A 25.4 mm corrugated hose on a robot's forearm has to slide 480 mm to and fro as the wrist moves. I want a straight guide for it, held by a bracket with two upright legs.

Measure forward from the front face of the rear leg. The front leg's front face is at 192, and that leg can be bored to suit. Against the rear leg lies the flange of a bush, 31 across and 3 thick. In front of it is the collar on the hose's end, 31 across and 16 long, at rest. A return spring round the hose runs from the collar to a fitting on the guide's front end; pressed solid it is 103 long, and it swells to 31.1 across. The fitting will be bored to suit too.

The guide may reach 700. The hose can pull sideways at its mouth with 100 N. Splashes are normal, and the collar must run without grease. 200 robots a year.

A bought tube does the whole job, so the only work is sawing. I take polished stainless 304, which stays smooth for the collar and needs no paint inside.

The stock size of 34.925 × 1.587 mm has a bore of 31.75. That is 0.75 mm more than the collar and 0.65 mm more than the swollen spring, so both run free and neither can tilt far.

The length follows from what lies inside: 3 for the bush, 16 for the collar, 480 of travel and 148 for the pressed spring make 647 mm. The spring then keeps 45 mm before it goes solid.

From the front leg, 455 mm stands free. A side pull of 100 N brings 45.5 N·m there, which gives 34 MPa in this section and moves the mouth by about 1 mm. The thin wall is therefore enough.

The part in CadQuery (millimetres):

```python
"""Hose guide. z runs backward along its axis; the front face of the rear leg is at z = -298.04."""

import cadquery as cq

SHEET = 3.04
BRACKET_Y = (-490, -295)
HOSE_GUIDE_D = 34.925
HOSE_GUIDE_WALL = 1.587
HOSE_GUIDE_Y = (-945, BRACKET_Y[1] - SHEET)

result = (
    cq.Workplane("XY", origin=(0, 0, HOSE_GUIDE_Y[0]))
    .circle(HOSE_GUIDE_D / 2)
    .circle(HOSE_GUIDE_D / 2 - HOSE_GUIDE_WALL)
    .extrude(HOSE_GUIDE_Y[1] - HOSE_GUIDE_Y[0])
)
```
